Please design the outer half of the joint between a landing leg and its skid. An inner half closes it from the other side, and the two clamp both tubes. We can't weld.

Origin where the axes of skid and leg cross; x along the skid, y up the leg, z outward. Both tubes are 19.05 mm aluminium 6061-T6 with a 1.5 mm wall, and meet at a right angle. The skid passes through. The leg's end stands at y = 11. Each tube has a pilot hole for a 2.9 mm thread-forming screw, driven from outside: the skid at (0, 0), the leg at (0, 17). The inner half has pilot holes of the same kind at (±15.5, 36). A foam sleeve on the skid begins 18 mm from the leg's axis.

In a hard landing on one side the ground pushes up with 331 N at this joint, 22 degrees off the leg toward the outside. Mud, stones and fertiliser are normal. There are four joints a drone: 8,000 a year.

Without welding, the joint has to grip the tubes and also carry the landing load along the leg by shape. I mould it in PA6-GF30, which is stiff and doesn't corrode in fertiliser.

Two half barrels cross: one along the skid, 33 mm long so that it ends before the foam, and one up the leg to 43 mm. With 26 mm outside the skid, the wall is 3.5 mm. The half stops 0.25 mm short of the middle plane, so the screws close it on the tubes and not on the other half.

The leg's end rests on a shoulder 1.4 mm wide. Along the leg the landing gives 331 x cos 22° = 307 N; over the full ring of 78 mm2 that is 4 MPa, so the screws needn't carry it. Across the leg, 331 x sin 22° = 124 N pushes the skid outward into this half, and that the screws do hold. If the half tips about the top of its seat at y = 43, the leg's screw alone takes 124 x 43 / 26 = 205 N. Its thread bears on about 7 mm2 of the tube's wall in shear: some 30 MPa, where 6061-T6 stands about 200.

Two ears at the top draw the halves together, and a web 2.75 mm thick sweeps up to them from the skid's barrel. Spot-faced holes take the screws that pin each tube.

CAD program (build123d, mm):

```python
"""Skid tee outer."""

import math
from build123d import *

CUT = Mode.SUBTRACT
PILOT = {2.9: 2.3}  # hole for thread-forming screws
CLEAR = {2.9: 3.2, 3: 3.4, 4: 4.5}
LEG_D = 19.05
LEG_FROM = 11
TEE_D, TEE_EAR, TEE_GAP = 26, 6.6, 0.25
SKID_TEE_EARS, SKID_TEE_SCREWS = [(-15.5, 36), (15.5, 36)], (0, 17)
SKID_TEE_WEB = [(16, 9), (16, 13), (14.2, 16), (13.6, 21), (13.8, 27), (15.5, 31), (17, 33)]  # sweeps from the skid's barrel up to an ear


def slope(degrees):
    return math.tan(math.radians(degrees))


def level(z, way=1):
    return Plane((0, 0, z), x_dir=(1, 0, 0), z_dir=(0, 0, way))


def pad(outline, plane, height, draft=0, radius=0, both=False, mode=Mode.ADD):
    """Feature: a polygon, extruded from a plane."""
    anticlockwise = sum(a[0] * b[1] - a[1] * b[0] for a, b in zip(outline, outline[1:] + outline[:1])) > 0
    with BuildSketch(plane) as sketch:
        Polygon(*(outline if anticlockwise else outline[::-1]), align=None)
        if radius:
            fillet(sketch.vertices(), radius)
    return extrude(sketch.sketch, abs(height), dir=plane.z_dir * math.copysign(1, height), taper=draft, both=both, mode=mode)


def pegs(places, way, d, length, draft=0, mode=Mode.ADD):
    """Feature: round bosses or holes that run from each place along way, and narrow by the draft."""
    with Locations(*[Plane(at, z_dir=way).location for at in places]):
        if draft:
            return Cone(d / 2, d / 2 - length * slope(draft), length, align=(Align.CENTER, Align.CENTER, Align.MIN), mode=mode)
        return Cylinder(d / 2, length, align=(Align.CENTER, Align.CENTER, Align.MIN), mode=mode)


def turned(profile, axis=Axis.Z, toward=(1, 0, 0), arc=360, mode=Mode.ADD):
    """Feature: a profile of (radius, station) pairs, revolved about the axis from the side toward."""
    plane = Plane(axis.position, x_dir=toward, z_dir=Vector(toward).cross(axis.direction))
    with BuildSketch(plane) as sketch:
        Polygon(*profile, align=None)
    return revolve(sketch.sketch, axis, arc, mode=mode)


def half_barrel(way, start, end, d=TEE_D):
    """Feature: half of a tee's barrel, along a line in the plane z = 0."""
    r = LEG_D / 2 + 0.5
    turned([(0, start), (r, start), (d / 2, start + 0.4), (d / 2, end - 0.4), (r, end), (0, end)], Axis((0, 0, 0), (*way, 0)), (-way[1], way[0], 0), 180)


def tube_seat(way, start, end):
    """Feature: the seat for a tube that passes through, or in a branch ends on a shoulder at start."""
    r = LEG_D / 2
    mouth = [(0, start), (r + 0.5, start), (r, start + 0.5)] if start < 0 else [(0, 0), (r - 1.4, 0), (r - 1.4, start - 0.1), (r, start)]
    turned([*mouth, (r, end - 0.5), (r + 0.5, end), (0, end)], Axis((0, 0, 0), (*way, 0)), (0, 0, -1), mode=CUT)


def tee_ears(ears, toward, outer):
    """Feature: the ears by which two halves of a tee are drawn together."""
    with BuildSketch() as plan:
        for ear, root in zip(ears, toward):
            with Locations(((ear[0] + root[0]) / 2, (ear[1] + root[1]) / 2)):
                SlotCenterToCenter(math.dist(ear, root), 8.4, rotation=math.degrees(math.atan2(ear[1] - root[1], ear[0] - root[0])))
    for face in plan.faces():
        extrude(face, TEE_EAR, dir=(0, 0, 1), taper=2)
    pegs([(*ear, 0) for ear in ears], (0, 0, 1), CLEAR[2.9] if outer else PILOT[2.9], TEE_EAR, mode=CUT)


def face_screws(places):
    """Feature: spot-faced holes for the screws that pin a tube."""
    pegs([(*at, 0) for at in places], (0, 0, 1), CLEAR[2.9], TEE_D, mode=CUT)
    pegs([(*at, TEE_D / 2 - 0.6) for at in places], (0, 0, 1), 6.2, 2, mode=CUT)


outer = True

with BuildPart() as tee:
    half_barrel((1, 0), -16.5, 16.5)
    half_barrel((0, 1), 1, 43, TEE_D - 0.6)
    pad([*SKID_TEE_WEB, *[(-x, y) for x, y in SKID_TEE_WEB[::-1]]], Plane.XY, 3, 2)
    tee_ears(SKID_TEE_EARS, [(math.copysign(9, x), y) for x, y in SKID_TEE_EARS], outer)
    tube_seat((1, 0), -16.5, 16.5)
    tube_seat((0, 1), LEG_FROM, 43)
    if outer:
        face_screws([(0, y) for y in SKID_TEE_SCREWS])
    split(bisect_by=level(TEE_GAP), keep=Keep.TOP)

result = tee.part
```
